A drone's camera gimbal hangs from a plate that floats on rubber balls above a fixed shelf. Design the floating plate.

Datum: the drone's centre seen from above, y forward. Four pillars of the gimbal come up through the shelf and take M3 screws at x = ±12, y = −22 and −6. Eight balls, 13 mm across, stand at x = ±14 and ±37, y = −54 and 18. Each has a 7 mm neck with a groove for a 2 mm plate. The shelf's window is 42 mm wide and reaches from y = −31 to 3.

Gimbal and camera weigh 1.1 kg, and landings reach three times that. If every ball tears, the gimbal must still not fall. A battery strap crosses 8.8 mm above the plate's underside, and the plate may rise 4.5 mm. 200 a year, dry.

The balls' grooves fix the thickness at 2 mm, so I check whether a light sheet will do. A hard landing puts 1.1 × 9.81 × 3 = 32 N through the four screws. Half of it, 32 mm from the far row of balls, bends the section at the screws by about 9 MPa. Phenolic laminate carries that easily, and is routed to shape without tooling.

The outline runs 7.5 mm outside the ball centres, 1 mm past the balls themselves, which makes 89 x 87 mm with 7.5 mm corners. It overlaps the shelf's window by at least 22 mm on every side, so with all balls torn the plate lands on the shelf and keeps the gimbal.

The ball holes are 7 mm, to fit the necks. The screw holes are 3.4 mm, to take up scatter between the pillars. With screw heads the plate is 3.7 mm high, so after its 4.5 mm rise it still clears the strap.

The model, in build123d:

```python
"""Hanger. Rests on the dampers, above the shelf and too large for its window: the gimbal presses the balls, and stays on if they tear."""

from build123d import *

M3_CLEAR = 3.4
PLATE_T = 2
DAMPER_XS, DAMPER_YS = (-37, -14, 14, 37), (-54, 18)  # round the mass centre of gimbal and camera
DAMPERS = [(x, y) for x in DAMPER_XS for y in DAMPER_YS]
DAMPER_NECK_D = 7
DAMPER_EDGE = 7.5
PILLAR_X = 12
PILLAR_YS = (-22, -6)
NECK_SCREWS = [(s * PILLAR_X, y) for s in (-1, 1) for y in PILLAR_YS]


def damper_field():
    """The outline round the dampers, which shelf and hanger share."""
    with BuildSketch() as field:
        with Locations((0, sum(DAMPER_YS) / 2)):
            Rectangle(2 * (max(DAMPER_XS) + DAMPER_EDGE), DAMPER_YS[1] - DAMPER_YS[0] + 2 * DAMPER_EDGE)
    return field.sketch


field = damper_field()
with BuildPart() as hanger:
    with BuildSketch() as outline:
        add(field)
        fillet(outline.vertices(), DAMPER_EDGE)
    extrude(amount=PLATE_T)
    with Locations(*NECK_SCREWS):
        Hole(M3_CLEAR / 2)
    with Locations(*DAMPERS):
        Hole(DAMPER_NECK_D / 2)

result = hanger.part
```
